Two of these push a floating toy along at 0.1 m/s or more, turning at about 100 rpm with the water's surface 14 mm below the axle; that makes 200,000 a year, and the same piece should serve both sides. Measured from the toy's middle along the axle, the hub is a hexagon 9.3 mm across flats with 0.15 mm ribs, from 56.3 to 63.8 mm, a fixed bearing arm ends at 45.5 mm, and the toy may reach 72 mm. The water can be as shallow as 40 mm, a blocked wheel sees 14 mN·m, and a child pushes it on with at most 20 N.

An outer radius of 41 mm dips the blades 27 mm, well short of a 40 mm bottom. At 100 rpm the tips move at 0.43 m/s, which leaves plenty for slip. Blades are in the water over about 140° of each turn, so twelve keep four or five working and the pull stays even. They are flat and radial, so the wheel works in either direction and on either side.

If one blade tip is blocked, 14 mN·m / 41 mm is 0.34 N, and the root sees about 1.4 MPa. A thickness of 1.5 mm is therefore set by moulding and handling. The blades stand on a ring of 20.5 mm radius with a 1.3 mm web.

The ABS mould parts through the middle of web and blades, which taper both ways. It is fed at the centre, so all blades fill alike. The hexagonal socket has a lead-in and is closed outside, and its boss ends 65 mm from the toy's middle.

CAD program (CadQuery, mm):

```python
"""Paddle wheel. Axis z, pointing outboard; origin in the middle of its web."""

from math import cos, radians, tan
import cadquery as cq

WALL = 1.2
DRAFT, ROUND_DRAFT = 0.6, 1
LEAD_IN, EDGE_R, ROOT_R = 0.3, 0.5, 0.4
OVERALL_W = 130
WHEEL_R, WHEEL_W, WHEEL_X = 41, 13.5, 56.5
BLADES, BLADE_T, BLADE_CORNER, BLADE_BLEND = 12, 1.5, 4, 1
RING_R, RING_T = 20.5, 1.3
BOSS_D, BOSS_IN, BOSS_OUT = 13.6, 1.5, OVERALL_W / 2 - WHEEL_X  # the bosses give the overall width
HUB_AF = 9.4
HUB_L = 7.5


def drafted(r, height):
    """The radius of a drafted round at a height above its base."""
    return r - height * tan(radians(ROUND_DRAFT))


def hexagon(af):
    """A hexagon at the inboard end of the hub, by its width across flats, with a corner on x."""
    return cq.Workplane("XY", origin=(0, 0, -BOSS_IN)).polygon(6, af / cos(radians(30)))


depth = BOSS_IN + BOSS_OUT - WALL

# An upright plate, drafted both ways from the middle of its height
high = WHEEL_W / 2 + 1
slim = BLADE_T / 2 - high * tan(radians(DRAFT))
draft = (
    cq.Workplane("XZ")
    .polyline([(-BLADE_T / 2, 0), (-slim, -high), (slim, -high), (BLADE_T / 2, 0), (slim, high), (-slim, high)])
    .close()
    .extrude(100, both=True)
)
blade = (
    cq.Workplane("YZ")
    .center((WHEEL_R + RING_R - 0.5) / 2, 0)
    .rect(WHEEL_R - RING_R + 0.5, WHEEL_W)
    .extrude(BLADE_T, both=True)
    .edges("|X and >Y")
    .fillet(BLADE_CORNER)
    .intersect(draft)
    .edges()
    .filter(lambda e: abs(e.Center().x) > 0.1 and e.Center().y > RING_R and abs(e.Center().z) > 0.1)
    .fillet(EDGE_R)
)

# Blend into the ring
toe, heel = (BLADE_T / 2 + BLADE_BLEND, RING_R - 0.15), (BLADE_T / 2 - 0.1, RING_R + BLADE_BLEND)
blend = (
    cq.Workplane("XY")
    .moveTo(*toe)
    .radiusArc(heel, 1.5 * BLADE_BLEND)
    .lineTo(-heel[0], heel[1])
    .radiusArc((-toe[0], toe[1]), 1.5 * BLADE_BLEND)
    .lineTo(-toe[0], RING_R - 0.6)
    .lineTo(toe[0], RING_R - 0.6)
    .close()
    .extrude(WHEEL_W / 2, taper=DRAFT)
    .mirror("XY", union=True)
)
blade = blade.union(blend)

# Ring, web and bosses
rim_out = drafted(RING_R, WHEEL_W / 2)
rim_in = RING_R - RING_T + 0.1
root = drafted(rim_in, WHEEL_W / 2 - RING_T / 2)
boss_root = drafted(BOSS_D / 2, RING_T / 2)
wheel = (
    cq.Workplane("XZ")
    .polyline(
        [
            (0, -BOSS_IN),
            (drafted(BOSS_D / 2, BOSS_IN), -BOSS_IN),
            (boss_root, -RING_T / 2),
            (root, -RING_T / 2),
            (rim_in, -WHEEL_W / 2),
            (rim_out, -WHEEL_W / 2),
            (RING_R, 0),
            (rim_out, WHEEL_W / 2),
            (rim_in, WHEEL_W / 2),
            (root, RING_T / 2),
            (boss_root, RING_T / 2),
            (drafted(BOSS_D / 2, BOSS_OUT), BOSS_OUT),
            (0, BOSS_OUT),
        ]
    )
    .close()
    .revolve(360, (0, 0), (0, 1))
    .edges(">Z")
    .fillet(0.8)
    .edges("%CIRCLE")
    .filter(lambda e: abs(abs(e.Center().z) - RING_T / 2) < 0.01)
    .fillet(ROOT_R)
)
for i in range(BLADES):
    wheel = wheel.union(blade.rotate((0, 0, 0), (0, 0, 1), i * 360 / BLADES))

# Hexagon socket with its lead-in
socket = hexagon(HUB_AF + 2 * (depth - HUB_L) * tan(radians(DRAFT))).extrude(depth, taper=DRAFT)
lead_in = hexagon(HUB_AF + 2 * LEAD_IN).extrude(2 * LEAD_IN, taper=45)

result = wheel.cut(socket).cut(lead_in)
```
